Every roller of a chain driven conveyor passes its torque to the next through a short loop of ANSI 40 chain (12.7 mm pitch, 7.92 mm rollers, 7.85 mm between plates). Design the sprocket for the row further from the tube's end. Twenty per conveyor, 2,400 a year.

It slides from that end on to a turned land of 65.4 mm, up to a shoulder of the 67 mm tube. A second row sits 22.2 mm nearer the end. The next roller, with the same sprocket, is 114.3 mm away, so the tip radius must stay under 55 mm. The loop should close without a cranked link.

Speed is 43 rpm. In a jam it passes 120 N m. There is oil about, and chains get brushed with oil. The shop can't harden steel.

The tube sets the smallest sprocket. With 20 teeth, under 4 mm of steel would remain between tooth root and bore. With 22 the pitch circle is 89.24 mm and 7.7 mm remains, enough to weld beside. The tip radius of 48 mm leaves 18 mm between neighbours. Two centre distances make 18 pitches, so the loop has 18 + 22 = 40, an even number.

At 120 N m the chain pulls 120 / 0.0446 = 2,690 N, shared over half the teeth.

The part is a plain ring of C45 plate, 7.2 mm thick to run between the chain's inner plates. C45 resists wear better than mild steel without hardening, though it must be preheated for welding to the tube.

The blank is lasered, the teeth are milled, and the ring is turned. The 65.5 mm bore slides on the land with 0.1 mm of play, and 0.3 mm chamfers help it on. Tooth tips narrow by 1.5 mm each side, to lead the chain in.

CAD program (CadQuery, mm):

```python
"""Inner roller sprocket."""

import math
import cadquery as cq

INCH = 25.4
CHAIN_PITCH = INCH / 2
CHAIN_ROLLER = 7.92
TEETH, TOOTH_W = 22, 7.2
PITCH_R = CHAIN_PITCH / 2 / math.sin(math.pi / TEETH)
TIP_R = 48  # full teeth, ANSI B29.1
SEAT_R, FLANK_R = 0.505 * CHAIN_ROLLER + 0.069 * CHAIN_ROLLER ** (1 / 3), 0.12 * CHAIN_ROLLER * (TEETH + 2)  # ISO 606, with its widest seat
SEAT_ANGLE, FLANK_ANGLE = 130 - 90 / TEETH, 20
TOOTH_TAPER, TOOTH_TAPER_L = 1.5, 6
SPROCKET_BORES, SPROCKET_CHAMFER, FIRST_GAP = (65.5, 64), 0.3, 90  # inner and outer row


def tooth_flank():
    """Root, middle and tip of the flank on the +y side of a gap that opens to +x."""
    toward = math.radians(180 - SEAT_ANGLE / 2)
    x = PITCH_R + (SEAT_R + FLANK_R) * math.cos(toward)
    y = (SEAT_R + FLANK_R) * math.sin(toward)
    angles = [toward + math.radians(a) for a in (0, FLANK_ANGLE / 2, FLANK_ANGLE)]
    return [(x - FLANK_R * math.cos(a), y - FLANK_R * math.sin(a)) for a in angles]


def tooth_gap():
    """One gap of an ANSI 40 sprocket, open to +x."""
    root, middle, tip = tooth_flank()
    return (
        cq.Workplane("XY")
        .moveTo(*root)
        .threePointArc(middle, tip)
        .lineTo(tip[0], -tip[1])
        .threePointArc((middle[0], -middle[1]), (root[0], -root[1]))
        .threePointArc((PITCH_R - SEAT_R, 0), root)
        .close()
        .extrude(TOOTH_W, both=True)
    )


def toothed_plate(bore, first_gap):
    half, root = TOOTH_W / 2, TIP_R - TOOTH_TAPER_L
    plate = (
        cq.Workplane("XZ")
        .polyline([(bore / 2, -half), (root, -half), (TIP_R, TOOTH_TAPER - half), (TIP_R, half - TOOTH_TAPER),
                   (root, half), (bore / 2, half)])
        .close()
        .revolve(360, (0, 0, 0), (0, 1, 0))
        .edges(cq.selectors.RadiusNthSelector(0))
        .chamfer(SPROCKET_CHAMFER)
    )
    gap = tooth_gap()
    for i in range(TEETH):
        plate = plate.cut(gap.rotate((0, 0, 0), (0, 0, 1), first_gap + i * 360 / TEETH))
    return plate


bore = SPROCKET_BORES[0]

result = toothed_plate(bore, FIRST_GAP)
```
